The head of a delivery robot needs a cover that carries the guests' touch panel and closes the body.

Origin: roof plate's upper face, on the centre line above the axle; y aft, z up.

- Body rim: 339 mm wide, from y −179 to 208. It rises at 10° from z 26 in front to 72, then runs level. The side covers, 3 mm thick, end 1.5 mm below it; close that gap.
- Roof keyholes at (±58, −122) for 6 mm shoulder studs, with 8 mm of slide. M4 nuts at x ±70, z 46, in a face at y 178, behind the removable rear cover.
- Touch panel: glass 250 × 156 × 2 mm, case 228 × 138 mm, centred at y −30, z 77, tilted 12° to the front.
- Tinted pieces, 2 mm thick: a 56 mm disc at y 139, and a 56 × 26 mm window on the left slope.
- Air outlet above a 39 × 32 mm membrane at (100, 128).
- It comes off with the side covers in place.
- 2,000 a year.

Sloping faces, seats and fixings in one piece call for a moulding. PC-ABS is tougher than plain ABS where guests press; the wall is 3 mm.

The glass lies flush in a seat 2 mm deep. The opening for the case is 231 × 144 mm, which leaves about 5 to 10 mm of ledge under the glass for the tape.

Two bosses reach down to the roof and take inserts for the studs. At the back, two 20 mm wide tabs lie against the nuts' face. With the rear cover off and those two screws out, the cap slides 8 mm aft and lifts off.

A tongue 1.6 mm thick hangs 7 mm below the rim, inside the side covers, and closes the gap. At the back it is set 12 mm further in so that the cap can slide. If it began at y −120, the front 59 mm of the gap would stay open, so it runs on round the front corners to the door opening at x ±144. In front of y −120 it is only 2 mm deep. That laps the side covers by 0.5 mm, and leaves about 0.5 mm to the door's clutch at (146, −142) while the cap is slid aft; a depth of 2.5 mm would leave 0.1 mm.

The mould is fed under the disc, where the sprue is drilled out and hidden. Twenty 3 mm holes let air out.

The model, in build123d:

```python
"""Top cap. Here z is measured from the floor: the roof plate's upper face, the brief's z 0, lies at 896."""

import math
from functools import cache
from build123d import *

LEFT, RIGHT = 1, -1
SIDES = (LEFT, RIGHT)
CLEAR = {2: 2.4, 3: 3.4, 4: 4.5, 5: 5.5, 6: 6.6, 8: 9}  # clearance holes, ISO 273 medium
BODY_ROWS = ((360, 225, 221, 240, 2.05, 2.3), (440, 206, 205, 222, 2.8, 2.9), (520, 189, 190, 208, 4.1, 3.8),
             (600, 180, 182, 203, 6, 4.6), (680, 175, 179, 202, 7.8, 5.1), (760, 173, 179, 202, 8.6, 5.3),
             (840, 171, 179, 203, 9, 5.7), (920, 170, 179, 206, 9, 6.6), (1000, 169, 179, 211, 9, 8))
OUTLINE_POINTS = 72
WALL = 3
SEAM = 0.6
LAP_PLAY = 0.2
INSERT, INSERT_BOSS_D = (5, 4, 8), 10  # melt-in insert: outside, thread, length
FAR = 400
RIM_FRONT, RIM_SLOPE, RIM_TOP = (-179, 922), 10, 968
CROWN_FRONT, CROWN_SLOPE, HEIGHT = (-107, 957), 12, 1000
RIM_BAND, RIDGE_R = 5, 200
TONGUE_DEPTH = 7
TONGUE_T = 1.6
TONGUE_Y = -120
TONGUE_FRONT = (144, 2)  # in front of that y: the door opening's edge, and the depth that passes the door's clutch
CROWN_ROW = (HEIGHT, 134, 120, 168, 10, 6)
SCREEN, SCREEN_BODY, GLASS_T, SCREEN_Y = (250, 156), (228, 138, 16), 2, -30
DISC_D, DISC_Y, SPRUE_HOLE = 56, 139, 6
VENT_AT, VENT_PITCH, VENT_HOLES = (100, 128), 7, (5, 4)
CAP_WINDOW, CAP_WINDOW_Y = (56, 26), -12  # in the cap's left bevel
PLATE_T = 4
ROOF_Z = 892
ROOF_TOP = ROOF_Z + PLATE_T
BAY_BACK = 176
BACK_T = 2
CAP_TAB, CAP_BOSS, CAP_SLIDE = (70, 942), (58, -122), 8
UP = (0, 0, 1)
DOWN = (0, 0, -1)


def tan(degrees):
    return math.tan(math.radians(degrees))


def polar(radius, degrees, about=(0, 0)):
    return about[0] + radius * math.cos(math.radians(degrees)), about[1] + radius * math.sin(math.radians(degrees))


def pair(*points):
    return [(side * x, y) for side in SIDES for x, y in points]


def across(y):
    """Sketch plane at y, drawn in x and z; it faces the front."""
    return Plane.XZ.offset(-y)


def slab(x=(-FAR, FAR), y=(-FAR, FAR), z=(0, HEIGHT + 100)):
    return Solid.make_box(x[1] - x[0], y[1] - y[0], z[1] - z[0], Plane((x[0], y[0], z[0])))


def peg(at, way, d, length, draft=0):
    """A round boss or pin that starts with diameter d and grows by its draft."""
    plane = Plane(at, z_dir=way)
    return Solid.make_cone(d / 2, d / 2 + length * tan(draft), length, plane) if draft else Solid.make_cylinder(d / 2, length, plane)


def pilot(at, way, d, depth, lead=0):
    """The drafted hole in a screw boss; over its lead it clears the thread."""
    with BuildPart() as hole:
        add(peg(Vector(at) + Vector(way) * lead, way, d, depth - lead, -0.55))
        if lead:
            add(peg(at, way, d + 1.2, lead, -0.55))
    return hole.part


def insert_seat(at, way):
    return peg(at, way, INSERT[0] - 0.04, INSERT[2] + 1)


def insert_boss(at, length):
    """A boss that hangs down to a point, cored out behind the seat of its insert."""
    with BuildPart() as boss:
        add(peg(at, UP, INSERT_BOSS_D, length, 0.55))
        add([pilot(at, UP, INSERT[0] - 0.3, length + 1), insert_seat(at, UP)], mode=Mode.SUBTRACT)
    return boss.part


def drafted(plane, size, radius, depth, draft):
    """A rounded block that narrows along the plane's normal."""
    less = depth * tan(draft)
    with BuildPart() as solid:
        with BuildSketch(plane):
            RectangleRounded(*size, radius)
        with BuildSketch(plane.offset(depth)):
            RectangleRounded(size[0] - 2 * less, size[1] - 2 * less, radius - less)
        loft(ruled=True)
    return solid.part


def holes(d, points, plane=Plane.XY, depth=2 * HEIGHT):
    """Cuts round holes square to the plane in the part being built."""
    with Locations(*[plane.location * Pos(*point) for point in points]):
        Cylinder(d / 2, depth, mode=Mode.SUBTRACT)


def outline_points(row, inset):
    _, half, front, rear, full_front, full_rear = row
    points = []
    for k in range(OUTLINE_POINTS):
        c, s = polar(1, 90 + 360 * k / OUTLINE_POINTS)
        deep, n = (rear, full_rear) if s > 0 else (front, full_front)
        r = (abs(c) ** n + abs(s) ** n) ** (-1 / n)
        normal = Vector(math.copysign(abs(c) ** (n - 1), c) / half, math.copysign(abs(s) ** (n - 1), s) / deep).normalized()
        points.append(Vector(half * r * c, deep * r * s) - normal * inset)
    return points


def roofline(front, slope, top):
    """Height over y of a line that rises from the front and bends over to level."""
    knee = front[0] + (top - front[1]) / tan(slope)
    level = knee + RIDGE_R * tan(slope / 2)
    start = level - RIDGE_R * math.sin(math.radians(slope))

    def height(y):
        if y <= start:
            return top - (knee - y) * tan(slope)
        return top if y >= level else top - RIDGE_R + math.sqrt(RIDGE_R ** 2 - (level - y) ** 2)
    return height, start, level


RIM, CROWN = roofline(RIM_FRONT, RIM_SLOPE, RIM_TOP), roofline(CROWN_FRONT, CROWN_SLOPE, HEIGHT)


def below(line, lift=0):
    """All that lies under a roofline."""
    height, start, level = line
    a, b, c, d, e = [(y, height(y) + lift) for y in (-FAR, start, (start + level) / 2, level, FAR)]
    with BuildPart() as zone:
        with BuildSketch(Plane.YZ):
            with BuildLine():
                ThreePointArc(b, c, d)
                Polyline(d, e, (FAR, 0), (-FAR, 0), a, b)
            make_face()
        extrude(amount=FAR, both=True)
    return zone.part


RIM_ROW = (RIM_TOP, *[(a + b) / 2 for a, b in zip(BODY_ROWS[-2][1:], BODY_ROWS[-1][1:])])
TONGUE_ROW = (*RIM_ROW[:3], RIM_ROW[3] - CAP_SLIDE - 4, *RIM_ROW[4:])  # shorter behind, so that the cap can slide on to its keyholes


def tongue_rings(band, crown):
    """Down from the bevel and up to it again: the tongue hangs inside the side shells, locates them and closes the gap"""
    outer, rings = WALL + 2 * LAP_PLAY, []
    inward = [b - a for a, b in zip(outline_points(RIM_ROW, 0), outline_points(RIM_ROW, 1))]
    for inset, root in ((outer - 0.2, True), (outer, False), (outer + TONGUE_T, False), (outer + TONGUE_T + 0.2, True)):
        points = []
        for p, a, b, way in zip(outline_points(TONGUE_ROW, inset), band, crown, inward):
            on_bevel = a + (b - a) * ((p - a).dot(way) / (b - a).dot(way))
            points.append(p + Vector(0, 0, RIM[0](p.Y) + (on_bevel.Z - RIM[0](on_bevel.Y) if root else -TONGUE_DEPTH)))
        rings.append(points)
    return rings


@cache
def cap_body(inset, tongue=False):
    """Rim band, bevel and crown."""
    band = [p + Vector(0, 0, RIM[0](p.Y) + RIM_BAND - inset * 0.6) for p in outline_points(RIM_ROW, inset - 1)]
    crown = [p + Vector(0, 0, CROWN[0](p.Y) - inset * 1.1) for p in outline_points(CROWN_ROW, 0)]
    foot = [p + Vector(0, 0, 880) for p in outline_points(RIM_ROW, inset - 4)]
    over = [b + (b - a) * 0.25 for a, b in zip(band, crown)]
    head = [Vector(p.X, p.Y, HEIGHT + 30) for p in over]
    rings = [Wire([Edge.make_spline(points, periodic=True, parameters=list(range(OUTLINE_POINTS + 1)))])
             for points in (foot, band, *(tongue_rings(band, crown) if tongue else ()), over, head)]
    return Solid.make_loft(rings, ruled=True) & below(CROWN, -inset)


SCREEN_PLANE = Plane((0, SCREEN_Y, CROWN[0](SCREEN_Y)), x_dir=(1, 0, 0), z_dir=(0, -tan(CROWN_SLOPE), 1))


def screen_seat(margin, depth):
    with BuildPart() as seat:
        with BuildSketch(SCREEN_PLANE.offset(-depth)):
            RectangleRounded(SCREEN[0] + 2 * margin, SCREEN[1] + 2 * margin, 6 + margin)
        extrude(amount=depth + 1, taper=-14)
    return seat.part


@cache
def cap_window_plane():
    """The floor of the window's seat, 1 mm under the middle of the bevel."""
    x = (CROWN_ROW[1] + BODY_ROWS[-1][1]) / 2
    at, out = max(cap_body(0).solid().find_intersection_points(Axis((x, CAP_WINDOW_Y, 0), UP)), key=lambda hit: hit[0].Z)
    return Plane(at, x_dir=out.cross(Vector(1, 0, 0)), z_dir=out).offset(-1)


def cap_moulding():
    with BuildPart() as room:
        add(cap_body(WALL, tongue=True))
        add(screen_seat(2, GLASS_T + 2.5), mode=Mode.SUBTRACT)
        for side in SIDES:  # bosses on the roof and tabs on the back panel
            add(insert_boss((side * CAP_BOSS[0], CAP_BOSS[1], ROOF_TOP), 66), mode=Mode.SUBTRACT)
            add(drafted(Plane((side * CAP_TAB[0], BAY_BACK + BACK_T + 1.3, HEIGHT - 2), (1, 0, 0), DOWN), (20, 3.4), 1.2, 64, 0.55), mode=Mode.SUBTRACT)
    with BuildPart() as cap:
        add(cap_body(0))
        add(room.part, mode=Mode.SUBTRACT)
        edge, depth = TONGUE_FRONT
        ahead = slab((-200, 200), (-200, TONGUE_Y), (ROOF_Z - 20, HEIGHT))
        # what may hang below the rim: all inside the wall, but in front only a shallow tongue on each side of the door
        within = cap_body(WALL + 0.6).solid() - slab((-edge, edge), (-200, TONGUE_Y)) - (ahead & below(RIM, -depth))
        add(below(RIM) - within - slab((-100, 100), (-150, 0), (ROOF_Z - 1, HEIGHT)), mode=Mode.SUBTRACT)
        add(screen_seat(1, GLASS_T), mode=Mode.SUBTRACT)
        with BuildSketch(SCREEN_PLANE.offset(-8)):
            RectangleRounded(SCREEN_BODY[0] + 3, SCREEN_BODY[1] + 6, 4)
        extrude(amount=10, dir=UP, mode=Mode.SUBTRACT)
        add(peg((0, DISC_Y, HEIGHT - 1), UP, DISC_D + SEAM, 2), mode=Mode.SUBTRACT)
        with BuildSketch(cap_window_plane()), Locations((0, -0.5)):
            RectangleRounded(CAP_WINDOW[0] + 1, CAP_WINDOW[1] + 1.5, 3)
        extrude(amount=4, dir=UP, mode=Mode.SUBTRACT)
        with Locations((*VENT_AT, HEIGHT)), GridLocations(VENT_PITCH, VENT_PITCH, *VENT_HOLES):
            Cylinder(1.5, 20, mode=Mode.SUBTRACT)
    return cap.part


with BuildPart() as cap:
    add(cap_moulding())
    holes(CLEAR[4], pair(CAP_TAB), across(BAY_BACK), 12)
    holes(SPRUE_HOLE, [(0, DISC_Y)])  # the sprue is drilled out under the disc

result = cap.part
```
